This housing (250 made a year) ends a positioning stage, holds its controller and takes two bumpers' 1800 N each in a crash; measure x outwards from the base's end, y from the centre line, to the left as one faces the panel from outside, z from the optical table. The base's ledge is 12.5 high and 137 wide, its end corners cut by 3 at 45°, with M4 threads at x -4, y ±50, the 10 mm bumper posts seat on M3 at x -9, y ±62.5, z 24, and a 15 mm high chain end on the table takes M3 screws at x -3.9, y 80.8 and 88.8. The upright board, y -61 to 84 and z 4 to 41, stands on 10 mm M3 spacers at y ±26, z 8 and 37, its drivers (y 40 to 64) and resistors (beyond 80) need cooling, and outside must appear a 7 mm knob bushing (y 15, z 22.5), M8 inlet (-3, 30.5), M10 sockets (-3 and -19, 15.5), 3 mm lamp (-28, 22.5) and power plug (8.4 × 11.1 at -16, 30.5).

Heat and the crash both ask for solid metal, so the housing is milled from one aluminium block, open below, and anodised. The panel and the roof are 3 mm, and most inside corners have a 7 mm radius so that a long cutter reaches the full depth.

Towards the carriage the wall is 12.5 mm thick. The bumper posts screw straight onto it, and the M4 screws run down through it into the ledge. The blow loads each with 3600 × 11.5 / 4 / 2 = 5.2 kN, so they are class 10.9.

Behind the drivers a rib comes to 0.8 mm from the board and squeezes a 1 mm gap pad by 0.2. At the resistors a ledge meets the board itself. The panel has round holes for bushing, connectors and lamp, and an 11 × 14 mm window for the power plug. A gate 15 mm high lets the chain's end in, with M3 threads in its roof. A recess 1.5 mm deep takes the floor.

CAD program (build123d, mm):

```python
"""Housing. Here x starts at the middle of the stage and outwards is -x: the base's end, x 0 in the brief, is at x -205.5. y and z are as in the brief, but the screws, ports, knob and lamp on the panel have their z from the board's middle, at 22.5."""

from math import asin, cos, degrees, radians, sin
from build123d import *

PITCH = {2: 0.4, 3: 0.5, 4: 0.7, 6: 1}
CLEAR = {2: 2.4, 3: 3.4, 4: 4.5, 6: 6.6}
CBORE = {3: (6.5, 3.3), 4: (8, 4.3), 6: (11, 7)}  # diameter, depth
CSINK = {2: 4.5, 3: 6.8}
THREAD_DEPTH = 6.5  # blind threads
WIDTH = 141
STROKE = 160  # between the bumpers: 150 of travel and 5 of overrun at each end
CARRIAGE_X = -79
BREAK = 0.3
SKIRT_Z = 0.5  # covers, end plate and housing stay clear of the table, so that only the base bears on it
BLOCK_L = 57
BLOCK_H = 24
BLOCK_X = 59
BUMPER_Y = 62.5
BUMPER_Z = 24
BUMPER_PROUD = 11
STOP_L = 18
BUMPER_X = STROKE / 2 + BLOCK_X + BLOCK_L / 2
STOP_X = BUMPER_X + BUMPER_PROUD + STOP_L
COVER_T = 2
BASE_L = 411
BASE_W = WIDTH - 2 * COVER_T
FLOOR_Z = 12.5
SEAT_Z = 13.5
END_SCREW_X, END_SCREW_Y, END_SINK = 201.5, 50, 5.5
CARRIAGE_Z = SEAT_Z + BLOCK_H
END_H = 45
END_CHAMFER = 3
FIT = 0.2  # room round the base, the covers and the lids
REBATE_X = BASE_L / 2 + FIT
ACCESSORY_Y = 25
HOUSING_X0, HOUSING_X1, OUTER_Y, CORNER_CUT = -250, -196.5, 96, 14
WALL, CAVITY_X, CAVITY_Y, CAVITY_R = 3, -209, -62, 7
LID_T, LID_RIM, POCKET_R = 1.5, 1.2, 3.5
CHAIN_GATE_X, CHAIN_GATE_Y = -214, 72
STANDOFF = 10
PAD_T = 1
PAD_SQUEEZE = 0.2
BOARD_X, BOARD_Z = HOUSING_X0 + WALL + STANDOFF, END_H / 2
HEAT_RIB = (39, 65)
BOARD_LEDGE_Y = 80
FLOOR_SCREWS = [(-243, -65), (-214, -65), (-243, 52), (-240.5, 83.5)]
WALL_TIES, WALL_Z, WALL_EYE, WALL_SPAN, WALL_SINK = [-28, 10], 7.5, 3, 5.4, 1.3  # tie bridges for the encoder cable
BOARD_SCREWS = [(y, z) for y in (-26, 26) for z in (-14.5, 14.5)]
KNOB_AT, DATA_IN_AT, DATA_OUT_AT, SIGNAL_AT, POWER_AT, LAMP_AT = (15, 0), (-3, 8), (-3, -7), (-19, -7), (-16, 5.5), (-28, 0)
SOCKET_D = 10
PANEL_HOLES = [("M8 inlet", [DATA_IN_AT], 8.3), ("M8 sockets", [DATA_OUT_AT, SIGNAL_AT], SOCKET_D + 0.3), ("knob shaft", [KNOB_AT], 7.5), ("lamp", [LAMP_AT], 3.4)]
POWER_WINDOW, WINDOW_RISE = (11, 14), 2.5  # the 3.81 mm screw plug is 8.4 wide, and stands 3 below and 8.1 above its pins
LINK = 20
LINK_H = 15
LINK_W = 22.5
CHAIN_Y, CHAIN_X = OUTER_Y - LINK_W / 2, 128
ANCHOR_SCREW_X = 15
ANCHOR_SCREW_Y = 4
ROLLING, LYING = 8, 17  # links that roll round the bend, and links that always lie on the table
BEND_FIRST = 41
BEND_STEP = 55


def chain_headings(rolled=0):
    """The way each rolling link points, from the table up to the carriage, once so many links have been laid down."""
    bend = [max(0, h) for k in range(ROLLING) if (h := BEND_FIRST + BEND_STEP * (k - rolled)) < 182]
    drop, level = sum(LINK * sin(radians(h)) for h in bend) - CARRIAGE_Z, ROLLING - len(bend)
    return bend + [180 + degrees(asin(drop / level / LINK))] * level


def chain_reach(headings):
    return sum(LINK * cos(radians(h)) for h in headings), sum(LINK * sin(radians(h)) for h in headings)


HEADINGS = [0] * LYING + chain_headings()
FIXED_X = CARRIAGE_X + CHAIN_X - chain_reach(HEADINGS)[0]
FIXED_END_SCREWS = [(FIXED_X - ANCHOR_SCREW_X, CHAIN_Y + s * ANCHOR_SCREW_Y) for s in (-1, 1)]
DOWN = (Align.CENTER, Align.CENTER, Align.MAX)
FROM_BELOW = (180, 0, 0)
FROM_LEFT = (0, -90, 0)
FROM_RIGHT = (0, 90, 0)


def at(points, z, turn=(0, 0, 0)):
    return [Location((x, y, z), turn) for x, y in points]


def on_panel(points, x, turn=FROM_LEFT):
    return [Location((x, y, BOARD_Z + z), turn) for y, z in points]


def at_bumpers(x):
    """Both bumpers' places at one end, facing the carriage."""
    return at([(x, s * BUMPER_Y) for s in (-1, 1)], BUMPER_Z, FROM_LEFT if x > 0 else FROM_RIGHT)


def drilled(places, d, depth):
    with Locations(*places):
        Cylinder(d / 2, depth, align=DOWN, mode=Mode.SUBTRACT)


def tapped(places, m, depth=THREAD_DEPTH):
    drilled(places, m, depth)
    drilled(places, m - PITCH[m], depth + 3 * PITCH[m])


def counterbored(places, m, depth, sink=None):
    drilled(places, CLEAR[m], depth)
    drilled(places, CBORE[m][0], sink or CBORE[m][1])


def countersunk(places, m, depth):
    drilled(places, CLEAR[m], depth)
    with Locations(*places):
        Cone(m / 2, CSINK[m] / 2, (CSINK[m] - m) / 2, align=DOWN, mode=Mode.SUBTRACT)


def outline(*corners):
    """A flat shape through (x, y) or (x, y, corner radius), anticlockwise."""
    with BuildSketch() as shape:
        Polygon(*[c[:2] for c in corners], align=None)
        for x, y, r in [c for c in corners if len(c) == 3]:
            fillet(shape.vertices().sort_by_distance((x, y, 0))[0], r)
    return shape.sketch


def prism(shape, z0, z1, mode=Mode.ADD):
    extrude(shape.moved(Pos(Z=z0)), z1 - z0, dir=(0, 0, 1), mode=mode)


def bevel_along_x(sides, z, size):
    with Locations(*[(0, y, z) for y in sides]):
        Box(2 * BASE_L, size * 2 ** 0.5, size * 2 ** 0.5, rotation=(45, 0, 0), mode=Mode.SUBTRACT)


def top_holes(x):
    counterbored(at([(x, s * END_SCREW_Y) for s in (-1, 1)], END_H), 4, END_H - FLOOR_Z, END_SINK)
    tapped(at([(x, s * ACCESSORY_Y) for s in (-1, 1)], END_H), 3)


def housing_plan():
    return outline((HOUSING_X0, -WIDTH / 2), (HOUSING_X1, -WIDTH / 2), (HOUSING_X1, OUTER_Y),
                   (HOUSING_X0 + CORNER_CUT, OUTER_Y), (HOUSING_X0, OUTER_Y - CORNER_CUT))


def housing_room():
    x, y, rib, r = HOUSING_X0 + WALL, OUTER_Y - WALL, BOARD_X - PAD_T + PAD_SQUEEZE, CAVITY_R
    return outline((x, CAVITY_Y, r), (CAVITY_X, CAVITY_Y, r), (CAVITY_X, y, r), (BOARD_X, y, r), (BOARD_X, BOARD_LEDGE_Y, 1),
                   (x, BOARD_LEDGE_Y, r), (x, HEAT_RIB[1], r), (rib, HEAT_RIB[1], 1), (rib, HEAT_RIB[0], 1), (x, HEAT_RIB[0], r))


def base_rebate():
    y = BASE_W / 2 + FIT
    return outline((-REBATE_X, -y, POCKET_R), (HOUSING_X1 + 7, -y), (HOUSING_X1 + 7, y), (-REBATE_X, y, POCKET_R))


def chain_gate():
    return outline((CHAIN_GATE_X, CHAIN_GATE_Y, POCKET_R), (HOUSING_X1 + 7, CHAIN_GATE_Y), (HOUSING_X1 + 7, OUTER_Y + 7), (CHAIN_GATE_X, OUTER_Y + 7))


def floor_plan(play=0):
    i, r = LID_RIM + play, POCKET_R
    x0, x1, x2, y0, y1, y2, cut = HOUSING_X0 + i, -REBATE_X - i, CHAIN_GATE_X - i, i - WIDTH / 2, CHAIN_GATE_Y - i, OUTER_Y - i, CORNER_CUT - 0.6 * i
    return outline((x0, y0, r), (x1, y0, r), (x1, y1, r), (x2, y1, r), (x2, y2, r), (x0 + cut, y2, r), (x0, y2 - cut, r))


def power_window():
    with BuildSketch(Plane.YZ.offset(HOUSING_X0)) as window, Locations((POWER_AT[0], BOARD_Z + POWER_AT[1] + WINDOW_RISE)):
        RectangleRounded(*POWER_WINDOW, 2)
    return window.sketch


def wall_eyes():
    return [Location((-REBATE_X, y, WALL_Z + s * WALL_SPAN / 2), FROM_RIGHT) for y in WALL_TIES for s in (-1, 1)]


with BuildPart() as housing:
    prism(housing_plan(), SKIRT_Z, END_H)
    chamfer(housing.edges().filter_by(Plane.XY), BREAK)
    bevel_along_x([-WIDTH / 2, OUTER_Y], END_H, END_CHAMFER)
    for shape, depth in ((housing_room(), END_H - WALL), (floor_plan(), SKIRT_Z + LID_T), (base_rebate(), FLOOR_Z), (chain_gate(), LINK_H)):
        prism(shape, 0, depth, Mode.SUBTRACT)
    top_holes(-END_SCREW_X)
    tapped(at_bumpers(-STOP_X), 3)
    with BuildSketch(Plane.YZ.offset(-REBATE_X)), Locations(*[(y, WALL_Z) for y in WALL_TIES]):
        SlotCenterToCenter(WALL_SPAN, WALL_EYE, rotation=90)
    extrude(amount=-WALL_SINK, mode=Mode.SUBTRACT)
    drilled(wall_eyes(), WALL_EYE, -REBATE_X - CAVITY_X)
    tapped(at(FLOOR_SCREWS, SKIRT_Z + LID_T, FROM_BELOW), 2)
    tapped(at(FIXED_END_SCREWS, LINK_H, FROM_BELOW), 3)
    countersunk(on_panel(BOARD_SCREWS, HOUSING_X0), 3, WALL)
    for _, places, d in PANEL_HOLES:
        drilled(on_panel(places, HOUSING_X0), d, WALL)
    extrude(power_window(), WALL, mode=Mode.SUBTRACT)

result = housing.part
```
